If the controller fails, this part ends the swing of a robot's column. It travels with the column and strikes one of two fixed polyurethane buffers at the rear. Radii are from the turning axis, heights from the floor.

- The column is aluminium. Its underside, at height 220, has 29 mm of solid metal above it at radius 178, straight ahead.
- The buffers are 30 mm in diameter. Their common axis runs crosswise, 179 mm behind the turning axis and at height 203. Their faces look sideways, 54 mm either side of the rear middle line.
- Working range is ±155°; first contact should come about 1° later.
- The drive can push with 1,029 N m, which is 5.8 kN at this radius.
- The column turns at up to 154°/s. With the arm stretched out and loaded, its moment of inertia is an estimated 55 kg m².
- A fixed drum reaches radius 160.4, and a sheet roof lies at height 186.
- It has to be fitted from below, last of all.
- Quantity: 1,500 a year.

The drive's push is the smaller part of the blow. At 154°/s, or 2.69 rad/s, the swing carries about 200 J. If the buffer gives by 20 mm, half its height, and its force rises evenly, the peak is 2 × (200 J / 20 mm + 5.8 kN), or about 32 kN. This acts well below the column's face, so the joint matters more than the block. The dog is milled from C45 flat bar and sits 6 mm deep in a pocket in the aluminium, which takes the side force. Two M8 screws, 18 mm apart, take the tipping: 32 kN × 23 mm puts about 22 kN on the more loaded one. That is past the proof load of an M8 of class 8.8, 21 kN, so both must be of class 12.9, which bears 35 kN. The pocket's wall, 26 mm × 6 mm, sees about 205 MPa, near the yield of cast aluminium, so after a stop at full speed the pocket must be checked and the buffer renewed. Their heads are sunk 9 mm.

The block is 38 mm high and ends at height 188, level with the buffer's lower edge, so the buffer is met over its whole height. That leaves 2 mm above the roof. Radially it is 26 mm deep and clears the drum by 4.6 mm. The flat of its flank reaches only to about the middle of the buffer's face, which is at radius 187, so the buffer is squeezed off centre.

At its middle it is 40 mm wide, which gives contact at 156°. There the dog stands 24° from the rear line, so its flanks flare outward by 20°. They meet the buffer within 4° of square, and fully square after 12 mm of squeeze.

The model, in CadQuery:

```python
"""Stop dog."""

import math
import cadquery as cq

CLEARANCE = {3: 3.4, 4: 4.5, 5: 5.5, 6: 6.6, 8: 9}
DISC_FROM = 220
DOG_X, DOG_SIZE, DOG_SUNK, DOG_FLARE = 178, (26, 40, 38), 6, 20  # it sits in a pocket, and its flanks meet the buffers squarely
DOG_SEAT = cq.Plane(origin=(DOG_X, 0, DISC_FROM + DOG_SUNK), xDir=(1, 0, 0), normal=(0, 0, -1))
DOG_GRIP = 29

x, y = DOG_SIZE[0] / 2, DOG_SIZE[1] / 2
flare = x * math.tan(math.radians(DOG_FLARE))

dog = (
    cq.Workplane(DOG_SEAT)
    .polyline([(x, y + flare), (-x, y - flare), (-x, -y + flare), (x, -y - flare)])
    .close()
    .extrude(DOG_SIZE[2])
    .edges("|Z")
    .fillet(5)
)
dog = (
    dog.faces("<Z")
    .workplane(origin=(DOG_X, 0, 0))
    .pushPoints([(0, 9), (0, -9)])
    .cboreHole(CLEARANCE[8], 14, DOG_SIZE[2] - DOG_GRIP)
)

result = dog
```
